At the front of a drone's tool slide, one frame ties together two guide rods and a lead screw and hangs them from the aircraft. Take the midpoint between the rods' axes as datum. The 8 mm rods lie 50 mm to each side and enter from behind, each with a flat for a screw on its outer side, 5 mm long, 0.4 deep and centred 7 mm from its front end; the 6 mm screw runs 47 mm above, in a 686 bearing (13 mm outside, 5 wide) held between two collars with noses 8 mm across and 3.5 long on 12 mm bodies. A hanger with an M4 screw comes down to 66 mm above the datum. Boom fittings swing past 19 mm below it. The frame hangs 30 N of weight and takes 120 N of screw thrust either way; the slide's bearing blocks stop against it. The carriage between the blocks is 78 mm wide and stands from 22 mm below the datum to 30 above; its front reaches 5 mm ahead of the blocks' faces, and its screw heads 7.4 mm. It works among wood chips. Build 20 a year.

Thrust at the screw, 47 mm above the rods, tries to tip the frame: 120 N x 0.047 m = 5.6 N m, shared by two slanting sides. The web is 8 mm thick, and flanges 14 mm deep along the sides raise each side's second moment from about 600 to 1,530 mm⁴. The stress is then about 13 MPa, low for nylon.

It is printed in nylon powder, and the rod and bearing seats are cut to size afterwards. The rods sit 18 mm deep in blind 18 mm bosses, each held by a screw in a side insert. The bearing is bonded into a pocket from the front, against a 3 mm lip. The lip is shorter than the collar's 3.5 mm nose, so the collar's body does not rub. Rearward thrust bears on the lip, forward thrust on the bond. A boss on top takes the hanger's M4 insert. Its hole is 5.6 mm wide, as a common M4 heat-set insert needs; a 5 mm hole would be 0.6 mm too tight, and the insert would not start squarely in it. That leaves 2.7 mm of wall in the 11 mm boss.

The part in CadQuery (millimetres):

```python
"""Triangle."""

from math import acos, atan2, cos, degrees, hypot, radians, sin
import cadquery as cq

SLIP = 0.1
LEAD_IN = 0.5
ROD_D = 8
ROD_Y = 50
ROD_FRONT = -375
TRIANGLE_SET_X = 2
SCREW_RISE = 47
TRIANGLE_X, TRIANGLE_TOP, TRIANGLE_BOSS, ROD_BOSS_D, ROD_SCREW_Y = -370, 66, (-8, 13), 18, 61
BEARINGS = {"608": (8, 12.5, 22, 7), "686": (6, 8.2, 13, 5), "6801": (12, 14.9, 21, 5)}  # bore, inner ring, outside, width


def polar(radius, angle):
    return radius * cos(radians(angle)), radius * sin(radians(angle))


def link(a, radius_a, b, radius_b):
    """Two circles and the tangents between them, as a sketch of its own."""
    heading = degrees(atan2(b[1] - a[1], b[0] - a[0]))
    spread = degrees(acos((radius_a - radius_b) / hypot(b[0] - a[0], b[1] - a[1])))
    rim = lambda centre, radius, side: tuple(c + p for c, p in zip(centre, polar(radius, heading + side * spread)))
    return (
        cq.Workplane("YZ")
        .moveTo(*rim(a, radius_a, -1))
        .lineTo(*rim(b, radius_b, -1))
        .threePointArc(rim(b, radius_b, 0), rim(b, radius_b, 1))
        .lineTo(*rim(a, radius_a, 1))
        .threePointArc(rim(a, -radius_a, 0), rim(a, radius_a, -1))
        .close()
    )


(front, rear), (_, _, seat, width) = TRIANGLE_BOSS, BEARINGS["686"]
rods = [(-ROD_Y, 0), (ROD_Y, 0)]
rod_mouths = cq.Workplane("YZ", origin=(rear, 0, 0))
seat_mouth = cq.Workplane("ZY", origin=(-4, 0, SCREW_RISE))
top = cq.Workplane("XY", origin=(0, 0, TRIANGLE_TOP))
rod_screws = [
    cq.Workplane(plane, origin=(TRIANGLE_SET_X, side * ROD_SCREW_Y, 0))
    for plane, side in (("XZ", -1), ("ZX", 1))
]

frame = link((-ROD_Y, 0), 6, (ROD_Y, 0), 6).extrude(4, both=True)
for side in (-1, 1):
    frame = frame.union(link((side * ROD_Y, 0), 7, (0, SCREW_RISE), 10).extrude(4, both=True))
frame = frame.union(cq.Workplane("XY").box(8, 8, SCREW_RISE).translate((0, 0, SCREW_RISE / 2)))
for side in (-1, 1):  # flanges along the slanting sides
    flange = link((side * (ROD_Y + 3), 4), 2.5, (side * 14, SCREW_RISE - 3), 2.5)
    frame = frame.union(flange.extrude(7, both=True))

frame = frame.union(rod_mouths.pushPoints(rods).circle(ROD_BOSS_D / 2).extrude(front - rear))
frame = frame.union(top.circle(11 / 2).extrude(-(TRIANGLE_TOP - SCREW_RISE - 9)))
for screw in rod_screws:
    frame = frame.union(screw.circle(9 / 2).extrude(ROD_Y - ROD_SCREW_Y))

rod_bore, seat_bore = ROD_D + SLIP, seat + SLIP / 2
frame = (
    frame.copyWorkplane(rod_mouths)
    .pushPoints(rods)
    .cskHole(rod_bore, rod_bore + 2 * LEAD_IN, 90, depth=TRIANGLE_X + rear - ROD_FRONT)
)
frame = frame.copyWorkplane(seat_mouth).cskHole(seat_bore, seat_bore + 2 * LEAD_IN, 90, depth=width)
frame = frame.copyWorkplane(seat_mouth).hole(10, 8)
frame = frame.copyWorkplane(top).hole(5.6, 9)  # for the hanger's heat-set insert M4
for screw in rod_screws:  # for heat-set inserts M3 x 4
    frame = frame.copyWorkplane(screw).hole(4, ROD_SCREW_Y - ROD_Y)

result = frame
```
